A robot's head nods on a U-shaped bracket: a servo horn drives one leg, and this part supports the other in a 5 x 16 x 5 mm ball bearing. Measured along the tilt axis from the outer face of that 3 mm leg, the bearing lies from 4 to 9 mm inward, and the servo's case begins at 10.5 mm. The leg has a 6 mm hole on the axis and two M3 threads, 7 mm to either side. The horn alone locates the head sideways. The bracket is already in place when this part goes in, from outside. It moves 15 degrees each way under up to 60 N across the axis. A surrounding sleeve leaves about 7 mm outside the leg. One hundred are made a year.

Since the bracket is fitted first, the pin has to come in from outside and be held there, so it is a journal with a flange.

The journal is 4.99 mm, a sliding fit in the bearing, because the horn already fixes the head sideways and a second fixed point would fight it. It is 9.5 mm long: it passes the whole bearing and stops 1 mm short of the servo.

The flange is 22 x 3 mm, wide enough for two M3 heads at 7 mm from the axis. Its holes are 3.6 mm, and the leg's own hole leaves 0.5 mm round the journal. The bearing can therefore line the pin up before the screws are tightened.

At the flange, 60 N at 6.5 mm gives 390 N mm, or about 32 MPa in a 5 mm pin. Free-machining brass carries that, turns cleanly to the fit, and needs no plating that would change it.

The part in OpenSCAD (millimetres):

```openscad
// Idler pin. Z runs inward from the flange's outer face, so the leg's outer face lies at z = 3.

$fn = 96;
eps = 0.01;

IDLER_BEARING = [5, 16, 5];
IDLER_JOURNAL = IDLER_BEARING[0] - 0.01;
IDLER_FLANGE = [22, 3];
IDLER_BOLTS = 14;
IDLER_SCREW_HOLE = 3.6;
IDLER_LENGTH = 12.5;
EDGE = 0.3;

// The flank of a shaft from [diameter, end] steps, chamfered at both ends.
module turned(flange, journal, edge) {
    r0 = flange[0] / 2;
    r1 = journal[0] / 2;
    rotate_extrude()
        polygon([
            [0, 0],
            [r0 - edge, 0],
            [r0, edge],
            [r0, flange[1]],
            [r1, flange[1]],
            [r1, journal[1] - edge],
            [r1 - edge, journal[1]],
            [0, journal[1]]
        ]);
}

difference() {
    turned(IDLER_FLANGE, [IDLER_JOURNAL, IDLER_LENGTH], EDGE);
    for (sx = [1, -1])
        translate([sx * IDLER_BOLTS / 2, 0, -eps])
            cylinder(d = IDLER_SCREW_HOLE, h = IDLER_FLANGE[1] + 2 * eps);
}
```
